- Outer half of a folding drone arm's hinge; 1,600 a year.
- Datum: arm's axis at the butt face; outward and up positive.
- Fork: butt face 56 mm across, round above the axis and square below, with a 38 mm bore. Its lugs leave a 28 mm gap. A 10 mm pin lies 40 mm below the axis, in bushes 12 mm outside with 1 mm flanges. Its flat underside, 12 mm above the pin, must stop the arm 84 degrees down.
- Arm tube: 46 mm bore, glued, with two M4 side screws 70 mm out.
- Latch lever: pivots on two 6 mm pins, 14 out and 44 up; 25 mm between its cheeks. An M6 rod passes along its middle. Pull 1,200 N.
- Inside: a 20 mm cable loom and a 5 mm switch.
- Butt face: magnet, 4 by 3 mm, 23 up.
- Full thrust: 294 N m at the butt face, 281 N m 24 mm out; 4.6 kN on the pin.

Seen along the arm, collar, latch ears and tongue make one constant section. So I extrude it in 6061-T6, saw off lengths, and mill the spigot and the side outline. That wastes less than milling from a block, and 1,600 a year pays for the die.

The collar is 24 mm long and matches the fork's face. Behind it a 45.6 mm spigot, 60 mm long, leaves a 0.2 mm glue line in the tube. With a 38 mm bore for loom and switch it has 4,820 mm³, so 281 N m gives 58 MPa.

The tongue is 25.6 mm wide: with both bush flanges it leaves 0.2 mm of play a side. Below the pin it runs on into a flat heel, which meets the fork's underside when the arm hangs. The two ears stand 6.6 mm apart for the rod and 24 mm over their outsides. The bush bores are reamed in line.

The part in build123d (millimetres):

```python
"""Hinge tongue."""

import math
from build123d import *

UP = (0, 0, 1)
OUT = (1, 0, 0)
RIGHT = (0, -1, 0)
PITCH = {3: 0.5, 4: 0.7, 5: 0.8, 6: 1, 8: 1.25, 10: 1.5, 12: 1.75, 16: 2}
SIDES = (1, -1)


def sin(angle):
    return math.sin(math.radians(angle))


def cos(angle):
    return math.cos(math.radians(angle))


def tan(angle):
    return math.tan(math.radians(angle))


def holes(d, depth, along, places, kind="drill"):
    """Rows of a hole table. kind: "drill", "ream" or "tap"; depth: of the full diameter, from the mouth."""
    return [dict(d=d, depth=depth, along=tuple(along), at=tuple(at), kind=kind) for at in places]


def cross_holes(d, depth, x, radius, roll=0, kind="drill"):
    """Two holes that face each other across the x axis."""
    return [row for s in SIDES for row in holes(d, depth, (0, -s * cos(roll), -s * sin(roll)), [(x, s * radius * cos(roll), s * radius * sin(roll))], kind)]


PIN_DROP = 40
FOLD = 84
COLLAR_R, COLLAR_L, SPIGOT_D, SPIGOT_L, HINGE_BORE = 28, 24, 45.6, 60, 38
LUG_R, LUG_TOP, TONGUE_HALF, FORK_GAP_HALF, HEEL_L = 11.5, -29.5, 12.8, 14, 23
LATCH_X, LATCH_Z, EAR_R, EAR_IN, EAR_OUT = 14, 44, 9, 3.3, 12
ROD_FLOOR = 40.3
SPIGOT_SCREW_X = 70
MAGNET_Z = 23
FORK_HOLES = (holes(10, 2 * COLLAR_R + 1, RIGHT, [(0, COLLAR_R, -PIN_DROP)], "ream") + holes(10, 2 * EAR_OUT + 1, RIGHT, [(-LATCH_X, EAR_OUT, LATCH_Z)], "ream")
              + cross_holes(4, 7, -SPIGOT_SCREW_X, SPIGOT_D / 2, kind="tap"))
TONGUE_HOLES = (holes(12, 2 * TONGUE_HALF + 1, RIGHT, [(0, TONGUE_HALF, -PIN_DROP)], "ream") + holes(5.98, 2 * EAR_OUT + 1, RIGHT, [(LATCH_X, EAR_OUT, LATCH_Z)], "ream")
                + cross_holes(4, 7, SPIGOT_SCREW_X, SPIGOT_D / 2, kind="tap") + holes(4.1, 3.2, OUT, [(0, 0, MAGNET_Z)]))


def drill(table):
    """Cuts the holes of a table; a tapped or reamed hole has its pilot and the drill's point under it."""
    for row in table:
        r, depth = row["d"] / 2, row["depth"]
        core, extra = pilot(row)
        steps = [(r, -1), (r, depth)] + ([(core / 2, depth), (core / 2, depth + extra)] if extra else [])
        tool = Solid.revolve(Face(Wire.make_polygon([(x, 0, z) for x, z in [(0, -1), *steps, (0, depth + extra + 0.3 * core)]])), 360, Axis.Z)
        add(Plane(row["at"], z_dir=row["along"]).location * tool, mode=Mode.SUBTRACT)


def pilot(row):
    """The drill of a hole, and how much deeper it goes than the tap or reamer."""
    if row["kind"] == "tap":
        return round(row["d"] - PITCH[row["d"]], 1), 2 * PITCH[row["d"]]
    return (round(row["d"] - 0.2, 1), 1) if row["kind"] == "ream" else (row["d"], 0)


def outline(points, radius=0, mode=Mode.ADD):
    """Adds a polygon, with round corners if a radius is given, to the open sketch."""
    area = sum(a[0] * b[1] - a[1] * b[0] for a, b in zip(points, points[1:] + points[:1]))
    with BuildSketch() as shape:
        Polygon(*(points if area > 0 else points[::-1]), align=None)
        if radius:
            fillet(shape.vertices(), radius)
    add(shape.sketch, mode=mode)


def post(d, length, places, along=UP, draft=0, mode=Mode.ADD):
    """Round bosses, or with Mode.SUBTRACT round pockets, that narrow by the draft as they go."""
    for at in places:
        plane = Plane(at, z_dir=along)
        add(Solid.make_cone(d / 2, d / 2 - length * tan(draft), length, plane) if draft else Solid.make_cylinder(d / 2, length, plane), mode=mode)


def tube_section(d, wall):
    with BuildSketch() as section:
        Circle(d / 2)
        Circle(d / 2 - wall, mode=Mode.SUBTRACT)
    return section.sketch


def hinge_section(fork):
    """The extrusion of a hinge half: collar, the latch's two ears above, and the fork or the tongue below."""
    low = -PIN_DROP - (LUG_R if fork else HEEL_L) - 1
    with BuildSketch() as section:
        Circle(COLLAR_R)
        outline([(-COLLAR_R, 0), (COLLAR_R, 0), (COLLAR_R, -COLLAR_R), (-COLLAR_R, -COLLAR_R)])
        for a, b in ((FORK_GAP_HALF, COLLAR_R), (-COLLAR_R, -FORK_GAP_HALF)) if fork else ((-TONGUE_HALF, TONGUE_HALF),):
            outline([(a, -COLLAR_R), (b, -COLLAR_R), (b, low), (a, low)])
        for s in SIDES:
            outline([(s * EAR_IN, 20), (s * EAR_OUT, 20), (s * EAR_OUT, LATCH_Z + EAR_R + 1), (s * EAR_IN, LATCH_Z + EAR_R + 1)])
        if fork:
            outline([(-EAR_IN, 20), (EAR_IN, 20), (EAR_IN, ROD_FLOOR), (-EAR_IN, ROD_FLOOR)])
        fillet([v for v in section.vertices() if 20 < v.Y < COLLAR_R], 1)
        Circle(HINGE_BORE / 2, mode=Mode.SUBTRACT)
    return section.sketch


def hinge_side(fork):
    """A hinge half from the side, drawn with its collar toward +x. The tongue's heel is the stop of the hanging arm."""
    with BuildSketch() as side:
        outline([(0, -COLLAR_R), (COLLAR_L, -COLLAR_R), (COLLAR_L, COLLAR_R), (LATCH_X + EAR_R * cos(15), LATCH_Z + EAR_R * sin(15)), (LATCH_X - EAR_R * cos(15), LATCH_Z + EAR_R * sin(15)), (0, COLLAR_R)])
        with Locations((LATCH_X, LATCH_Z)):
            Circle(EAR_R)
        with Locations((0, -PIN_DROP)):
            Circle(LUG_R)
        if fork:
            outline([(0, -COLLAR_R), (0, -PIN_DROP), (LUG_R * sin(52), -PIN_DROP - LUG_R * cos(52)), (COLLAR_L, -COLLAR_R)])
        else:
            rise = PIN_DROP - COLLAR_R
            heel = [(x * cos(FOLD) - z * sin(FOLD), x * sin(FOLD) + z * cos(FOLD) - PIN_DROP) for x, z in ((3, 11), (0, rise), (-HEEL_L, rise))]
            outline([(0, -COLLAR_R), (0, -PIN_DROP), *heel, (0, heel[2][1]), (COLLAR_L, -COLLAR_R)])
        outline([(0, LUG_TOP), (-10, LUG_TOP), (-10, 0), (0, 0)], mode=Mode.SUBTRACT)
    return side.sketch


fork = False

way = -1 if fork else 1
with BuildPart() as half:
    extrude(Plane.YZ * hinge_section(fork), 30, both=True)
    extrude(Plane((0, 0, 0), x_dir=(way, 0, 0), z_dir=(0, -way, 0)) * hinge_side(fork), 30, both=True, mode=Mode.INTERSECT)
    extrude(Plane.YZ.offset(way * COLLAR_L) * tube_section(SPIGOT_D, (SPIGOT_D - HINGE_BORE) / 2), way * SPIGOT_L)
    chamfer(half.edges().group_by(Axis.X)[0 if fork else -1], 1)
    post(HINGE_BORE + 2, 1.5, [(0, 0, 0)], (way, 0, 0), 45, Mode.SUBTRACT)  # the loom bends over this edge
    drill(FORK_HOLES if fork else TONGUE_HOLES)

result = half.part
```
